- Fills the change-gear seat on a dividing head's input shaft when no change gear is fitted, so the hand nut can be tightened and the shaft keeps its end location.
- Seat: 20 mm diameter, made 0.02 mm under for a sliding fit, from a shoulder at 0 to 18.9 mm. The nut's face stands at 20.9 mm.
- A key 6 mm wide stands 2.5 mm above the seat, from 1.9 to 15.9 mm.
- The housing's boss, 34 mm across with a 22 mm bore, ends 0.1 mm behind the shoulder. This part runs against it.
- Nut: 35 mm in diameter.
- Thrust up to 160 N toward the boss, at hand speed, with some oil from the bore.
- It is taken off and put back by hand. 400 a year.

The length is given by the shoulder and the nut's face: 20.9 mm. That is 2 mm longer than the seat, so the nut clamps it hard against the shaft's shoulder. What is left to choose is the outside.

At the boss end I use a 33 mm flange, 4 mm thick. It covers almost the whole 34 mm end face, so the 160 N spreads over a ring from 22 mm to the chamfer at 32.4 mm. Less the keyway, that is about 430 mm², or 0.37 MPa. The rest is 28 mm in diameter. That leaves 4 mm round the 20 mm bore, but only 1.2 mm over the keyway and 0.85 mm at its corners. It is enough, as the key carries no more than the drag of the boss and of a hand nut. The step faces the nut, so fingers can't pull on it; the part is gripped by the 28 mm barrel, 16.9 mm long, and slides off.

A 6 mm keyway, 2.8 mm deep, runs right through. It clears the key and can be broached in one pass. The part then turns with the shaft, and rubbing happens only at the boss.

Free-cutting steel bar is turned, reamed and broached; nothing here needs hardening.

The model, in CadQuery:

```python
"""Input spacer."""

import cadquery as cq

INPUT_KEY = (6, 6, 14, 3.5, 2.8)
INPUT_BOSS_END = 91
CHANGE_SEAT = 20
SPACER_D = 28
SPACER_FLANGE = (33, 4)
SPACER_END = 112

INPUT_SHOULDER = INPUT_BOSS_END + 0.1


def keyway(d, key):
    return cq.Workplane("XY").box(d / 2 + key[4], key[0], 100, centered=(False, True, True))


spacer = (
    cq.Workplane("XY")
    .circle(SPACER_D / 2)
    .extrude(SPACER_END - INPUT_SHOULDER)
    .union(cq.Workplane("XY").circle(SPACER_FLANGE[0] / 2).extrude(SPACER_FLANGE[1]))
    .faces("<Z or >Z")
    .edges()
    .chamfer(0.3)
    .faces(">Z")
    .workplane(origin=(0, 0, 0))
    .hole(CHANGE_SEAT)
    .cut(keyway(CHANGE_SEAT, INPUT_KEY))
)

result = spacer
```
